At start-up, a wafer robot's lift finds its home position when something opaque on the carriage enters a fixed optical sensor. Design that piece. Depths are from the back of the carriage plate, sideways positions from the sensor's middle, heights from its light beam with the lift at the bottom.
- Sensor: a slot 3.1 mm wide, open towards the plate, from 3.7 to 11.5 mm deep. Its body is 12.7 mm wide.
- Carriage plate: two M2.5 threads 9.5 mm to the right, at heights 0 and 12.
- The beam must be blocked from 1 mm below the lift's bottom position to 4 mm above it, and be free over the rest of the 178 mm stroke.
- The carriage passes at up to 375 mm/s and must not touch the sensor.
- No load but its own weight. Clean-room air, so nothing may flake off.
- 300 pieces a year.

A thin blade has to stand upright from a flat plate, and an L of sheet does that with one bend. I laser it from 1 mm stainless 304 and passivate it, so there is no coat to flake.

The vane is 1 mm thick in a 3.1 mm slot, which leaves 1.05 mm on each side. It stands 9.5 mm out from the plate: 5.8 mm of it lies in the slot, and 2 mm remain to the slot's floor.

Its lower edge is 4 mm below the beam when the lift is down, so the beam opens after 4 mm of rise. That edge is the home mark. The vane is 20 mm tall, so it still covers the beam if the lift sinks 1 mm further, and the same height takes both screws.

The foot is 13.5 mm wide and reaches the threads beside the sensor. Two 2.9 mm holes take the screws. The bend has an inside radius of 1 mm, equal to the sheet.

The part in CadQuery (millimetres):

```python
"""Lift flag.

y = 0 is the back of the carriage plate. x = 0 lies 0.5 mm left of the sensor's middle,
and z = 0, the flag's lower edge, 4 mm below the light beam with the lift at the bottom.
LIFT_FLAG_Z is the height of that edge above the robot's underside.
"""

import cadquery as cq


def shifted(points, du=0, dv=0):
    return [(u + du, v + dv) for u, v in points]


UNC4 = 2.845
CLEAR = {2: 2.4, 2.5: 2.9, UNC4: 3.2, 3: 3.4, 4: 4.5, 5: 5.5, 6: 6.6}
LIFT_FLAG_Z = 100
LIFT_FLAG_H = 20
LIFT_FLAG_FOOT = 13.5
LIFT_FLAG_VANE = 9.5
FLAG_T = 1
LIFT_FLAG_SCREWS = [(9.5, LIFT_FLAG_Z + 4), (9.5, LIFT_FLAG_Z + LIFT_FLAG_H - 4)]


flag = (
    cq.Workplane("XY")
    .polyline([(0, 0), (LIFT_FLAG_FOOT, 0), (LIFT_FLAG_FOOT, FLAG_T), (FLAG_T, FLAG_T), (FLAG_T, LIFT_FLAG_VANE), (0, LIFT_FLAG_VANE)])
    .close()
    .extrude(LIFT_FLAG_H)
    .edges(cq.selectors.NearestToPointSelector((FLAG_T, FLAG_T, LIFT_FLAG_H / 2)))
    .fillet(FLAG_T)
    .edges(cq.selectors.NearestToPointSelector((0, 0, LIFT_FLAG_H / 2)))
    .fillet(2 * FLAG_T)
    .copyWorkplane(cq.Workplane("XZ"))
    .pushPoints(shifted(LIFT_FLAG_SCREWS, FLAG_T / 2, -LIFT_FLAG_Z))
    .hole(CLEAR[2.5], FLAG_T)
)

result = flag
```
